The drive housing of a rotary evaporator is a drum, open at the back, that tilts on a steel pivot. Please design the piece that joins the two and closes the drum.

Datum: the pivot's axis, seen from the front, with x along the drive toward the flask. The housing's back is 124 mm across, with four M4 threads at x ±47, y ±29. The pivot is 40 mm across, with three M5 threads on a 14 mm radius at 10, 120 and 230 degrees. A motor lead passes through its centre in a bush for a 16 mm hole.

A fixed flange lies only 2 mm behind this piece, which turns past it. Allow 80 N for the head, acting about 90 mm in front. It is wiped with ethanol. Flat stock comes in 1.21, 1.9, 3.04, 4.76 and 6.35 mm. Yearly need: 3,000.

A flat disc does the whole job: 124 mm across to match the drum, laser cut from 6.35 mm aluminium 5052 and powder coated against wiping.

The fixed flange behind it decides the screws. Heads for the four housing screws face that way, with only 2 mm of room, so they are countersunk flush. The sinks are 2.2 mm deep and leave 4.1 mm of metal under the heads; 3.04 mm sheet would leave 0.8. The three pivot screws enter from the front, where the drum has room for their heads, through 5.5 mm holes.

The pivot's holes are spaced unevenly, so the plate fits the pivot at only one angle. The housing's four screws don't do the same: the drum also goes onto the plate half a turn out, with the flask's end on the wrong side. Before they are driven, check that the pivot hole at 10 degrees lies toward the flask. The 16 mm centre hole takes the lead's bush.

Strength isn't critical: 80 N x 90 mm over the section through the centre hole gives about 10 MPa. The thick gauge serves the countersinks and stiffness.

The part in CadQuery (millimetres):

```python
"""Swivel plate."""

from math import cos, radians, sin
import cadquery as cq

THICK = 6.35
M4_CLEAR = 4.5
M5_CLEAR = 5.5
SINK_D = 8.96


def polar(r, angle):
    return r * cos(radians(angle)), r * sin(radians(angle))


def corners(x, y):
    return [(-x, -y), (x, -y), (x, y), (-x, y)]


TILT = 30
PIVOT_SCREWS = [polar(14, a + TILT) for a in (90, 200, 340)]
PIVOT_BORE = 16
DRIVE_D = 124
DRIVE_SCREWS = corners(47, 29)

plate = (
    cq.Workplane("XY")
    .circle(DRIVE_D / 2)
    .circle(PIVOT_BORE / 2)
    .extrude(THICK)
    .faces(">Z")
    .workplane(origin=(0, 0, 0))
    .pushPoints(PIVOT_SCREWS)
    .hole(M5_CLEAR)
    .faces("<Z")
    .workplane(origin=(0, 0, 0))
    .pushPoints(DRIVE_SCREWS)
    .cskHole(M4_CLEAR, SINK_D, 90)
)

result = plate
```
